- In a hollow robot joint eight wires of about 0.8 mm leave a circuit board and pass through the turning shaft. This part grips them on the axis, so that no twist reaches their plug.
- Datum: joint axis; z = 0 on the drive's seat, outward positive.
- Board: z 3.5 to 5.1, with a 12 mm hole in the middle. A fixing post with an M2 thread stands at (0, -19). A notch 2.1 mm wide has its round end centred at radius 21, 255°, and runs from there toward -Y, open to the board's edge.
- A bush turns in the hole, up to ±154°. Its bore is 7 mm and widens to 9.2 at z = 5.1.
- The space ends at z = 11.7 under the elbow's cap, and at 12 or more in the other joints.
- The wires already have their plugs on when they are laid in.
- Five in each robot: 750 a year.

The grip has to sit inside a turning bush but stand still, so it hangs from the board on an arm. The nozzle is 5.6 mm across in the 7 mm bore, which leaves 0.7 mm all round. Its hole is 2.5 mm: eight wires of 0.8 mm pack into a circle of 2.64 mm, so in a 3 mm hole they would lie 0.36 mm loose and could pass their twist on to the plug. The 2.5 mm hole squeezes them by 0.14 mm; printing can miss by as much, so the first piece is to be tried with the real wires. Since the plugs are already on, nothing can be threaded: a slit 0.6 mm wide lets the wires be pressed in one by one, and the nozzle springs open by up to 0.2 mm for each wire and shuts behind it. A slit of 0.8 mm would be as wide as a wire: the eighth could stay in it, and the other seven, which pack into 2.4 mm, would lie loose even in the 2.5 mm hole. The wires go in before the guide is set on the board, because in the bush the 0.7 mm round the nozzle is too narrow for them. The hole's ends are widened to spare their insulation.

The arm is 3 mm wide and 2 thick, runs 2 mm above the board and dips into the bush's mouth. It tops out at z = 9.1, below the limit of 11.7.

Where it dips, its neck is 1.0 mm thick. 5 N on the nozzle as a wire is pressed in, 2.6 mm below the neck's root, bend it with 5 x 2.6 / (3 x 1.0² / 6) = 26 MPa, where PA12 bears about 48. A neck of 0.6 mm would be thin for powder printing, and would have to bear 72 MPa. The neck's corners clear the bush by 0.4 mm.

One M2 screw holds the foot. A 2 mm peg against the round end of the board's notch stops it from turning clockwise, as the screw is tightened. The other way the notch is open: the peg would let it turn 2°, which brings the nozzle 0.7 mm aside and onto the bush. There the screw's friction holds it: pressed with 150 N, the foot resists about 50 N mm, against a few N mm from the wires' twist.

Hook, nozzle and slit in one small piece suit PA12 powder printing, which needs no supports.

The part in OpenSCAD (millimetres):

```openscad
// Lead guide. On the driver board, z = 0 on the drive's seat: its nozzle grips the outgoing wires on the joint's axis, so that no twist reaches their plug.

$fn = 96;
eps = 0.01;

function polar(r, angle, about = [0, 0]) = about + r * [cos(angle), sin(angle)];

BOARD_T = 1.6;
POST_H = 3.5;
POSTS = [for (a = [45, 135, 270]) polar(19, a)];
NOZZLE_D = 5.6;
NOZZLE_BORE = 2.5;  // the bore squeezes eight wires, which pack into 2.64
NOZZLE_Z = [1.5, 4.5];  // z from the drive's seat
LEAD_GUIDE_T = 2;
LEAD_GUIDE_PEG = polar(21, 255);
LEAD_GUIDE_PEG_D = 2;

low = NOZZLE_Z[0];
high = NOZZLE_Z[1];
board = POST_H + BOARD_T;
screw_y = POSTS[2][1];
foot = board + LEAD_GUIDE_T;
top = board + 2 * LEAD_GUIDE_T;

// Points of a quarter circle, anticlockwise from the angle start.
function quarter(r, start, about) =
    [for (i = [0 : $fn / 4]) polar(r, start + i * 360 / $fn, about)];

module arm() {
    rotate([90, 0, 90])
        linear_extrude(3, center = true)
            polygon(concat(
                [[screw_y + 2.2, board], [screw_y + 4, board], [screw_y + 4, foot], [-5, foot],
                 [-2.7, board + 0.5], [-2.7, low + 0.5], [-1.7, low + 0.5]],
                quarter(1.5, 0, [-1.7 - 1.5, top - 1.5]),
                quarter(0.5, 90, [screw_y + 2.2 + 0.5, top - 0.5])
            ));
}

module screw_plate() {
    translate([0, 0, board])
        linear_extrude(LEAD_GUIDE_T)
            hull() {
                translate(POSTS[2]) circle(2.6);
                translate(LEAD_GUIDE_PEG) circle(1.2);
            }
}

module peg() {
    translate([LEAD_GUIDE_PEG[0], LEAD_GUIDE_PEG[1], POST_H])
        cylinder(d = LEAD_GUIDE_PEG_D, h = BOARD_T + eps);
}

module bore() {
    rotate_extrude()
        polygon([
            [0, low - eps],
            [NOZZLE_BORE / 2 + 0.4, low - eps],
            [NOZZLE_BORE / 2 + 0.4, low],
            [NOZZLE_BORE / 2, low + 0.6],
            [NOZZLE_BORE / 2, high - 0.4],
            [NOZZLE_BORE / 2 + 0.15, high],
            [NOZZLE_BORE / 2 + 0.15, high + eps],
            [0, high + eps]
        ]);
}

difference() {
    union() {
        arm();
        screw_plate();
        peg();
        translate([0, 0, low]) cylinder(d = NOZZLE_D, h = high - low);
    }
    bore();
    // the wires are pressed in one by one; narrower than a wire, so that none stays in it
    translate([-0.3, 0, low - eps]) cube([0.6, NOZZLE_D, high - low + 2 * eps]);
    translate([POSTS[2][0], screw_y, board - eps]) cylinder(d = 2.2, h = LEAD_GUIDE_T + 2 * eps);
}
```
